On top of a robot's elbow there are two machined pads at the same height, and a wire feeder's stand has to be fixed across them. Design the piece that bridges the pads.

With x forward from the elbow's axis: the front pad runs from 28 to 80 and has four M8 threads at x = 40 and 68. The rear pad runs from -200 to -168 and has two, at x = -184. All are 20 to each side of the middle, and both pads are 60 wide. Between them the housing's crown lies 6 mm lower.

The stand's two feet are 3 mm sheet, held by M5 x 8 screws from above at x = -110 and 0, 11 to each side. No nut can be reached underneath.

Without this piece, feeder and stand weigh 7 kg and see up to 3 g. Four hundred a year, in a shop full of spatter.

A flat strip of S235 spans the pads. It is cut by laser, tapped in a jig, has its edges broken on the mill, and is painted.

At 316 x 68 it covers both pads, with 4 mm over at the rear and the sides and 32 at the front. Six 9 mm holes match the M8 threads.

Since no nut fits below, the stand's M5 screws go into threads in the plate itself. That sets the thickness at 5 mm, one diameter of thread, and the 8 mm screws end flush with the underside, clear of the housing.

Bending is no problem. With the whole 206 N at mid-span between the nearest screw rows, 224 apart, the moment is 11.5 N m. Even across a section with two threaded holes, 58 x 5, that gives about 48 MPa, against a yield of 235.

CAD program (CadQuery, mm):

```python
"""Feeder plate. x runs forward from the elbow's axis, and the pads' faces lie at z = 67."""

import cadquery as cq

CLEAR = {3: 3.4, 4: 4.5, 5: 5.5, 6: 6.6, 8: 9, 10: 11, 16: 18}
SIDES = (-1, 1)  # right of the middle, then left

PAD_Z = 67
FRONT_PAD_TAPS = [(x, s * 20) for x in (40, 68) for s in SIDES]
REAR_PAD_TAPS = [(-184, s * 20) for s in SIDES]
STAND_T, STAND_X, STAND_Y = 5, (-204, 112), 34
RISER_X = -55
STAND_Z = PAD_Z + STAND_T
STAND_TAPS = [(RISER_X + x, s * 11) for x in (-55, 55) for s in SIDES]

plate = (
    cq.Workplane("XY", origin=(0, 0, PAD_Z))
    .center(sum(STAND_X) / 2, 0)
    .rect(STAND_X[1] - STAND_X[0], 2 * STAND_Y)
    .extrude(STAND_T)
    .edges("|Z")
    .fillet(6)
    .faces(">Z")
    .workplane(origin=(0, 0, STAND_Z))
    .pushPoints(FRONT_PAD_TAPS + REAR_PAD_TAPS)
    .hole(CLEAR[8])
    .faces(">Z")
    .workplane(origin=(0, 0, STAND_Z))
    .pushPoints(STAND_TAPS)
    .hole(5)
)

result = plate
```
